Two posts at the tail of an orchard sprayer carry the housing of its fan. Please design the post; 600 a year.

Heights are from the underside of the frame. A 40 mm square base tube meets the post's front face between heights 0 and 40. Another 40 mm square tube lies across the tops of both posts, with its underside at 575. The fan housing lies against the rear faces. One M12 bolt per post holds it, running fore and aft at height 75 in a 20 mm sleeve through the post. A third M12 bolt holds it to the middle of the top tube, at height 595.

The housing weighs 20 kg with its centre at height 315. Assume 3 g fore and aft, shared between the two posts. The frame should be light, because it hangs behind the tracks. Spray chemicals wet it daily.

The post continues a frame of 40 mm square tube, so the same outside size gives flush faces for both welds and for the fan housing. What is left to choose is the wall.

At 3 g the housing pushes with 590 N. That acts 240 mm above the bolt hole, and half of it goes to each post: 71 N m. The hole takes metal from the front and rear walls, just where bending needs it. With a 2 mm wall the modulus there is still about 2,200 mm³, so the stress is 32 MPa. A thicker wall would only add weight at the tail.

The piece is S235 tube, sawn square at 575 mm, with one cross hole at 75 from its lower end. The hole is 20.25 mm, so the sleeve slides in before it is welded. The sleeve then takes the bolt's squeeze, which would dent a wall this thin. The end edges are broken by brushing, so the coating holds there.

CAD program (CadQuery, mm):

```python
"""Upright."""

import cadquery as cq

TUBE = 40
LIGHT_WALL = 2
EDGE_BREAK = 0.3  # brushed onto the cut edges that a hand meets; small pieces are tumbled instead
HEAD_Z = (325, 940)
SLEEVE_HOLE = 20.25
PLATE_BOLT_Z = 400


def holes(piece, d, plane, reach, *spots):
    return piece.cut(cq.Workplane(plane).pushPoints(spots).circle(d / 2).extrude(reach, both=True))


length = HEAD_Z[1] - HEAD_Z[0] - TUBE
at = [PLATE_BOLT_Z - HEAD_Z[0]]
wall = LIGHT_WALL
broken = True

bore = cq.Workplane("XY").rect(TUBE - 2 * wall, TUBE - 2 * wall).extrude(length)
piece = (
    cq.Workplane("XY")
    .rect(TUBE, TUBE)
    .extrude(length)
    .edges("|Z")
    .fillet(wall)
    .cut(bore)
)
if broken:
    piece = piece.faces("|Z").edges().chamfer(EDGE_BREAK)
if at:
    piece = holes(piece, SLEEVE_HOLE, "YZ", TUBE, *[(0, z) for z in at])

result = piece
```
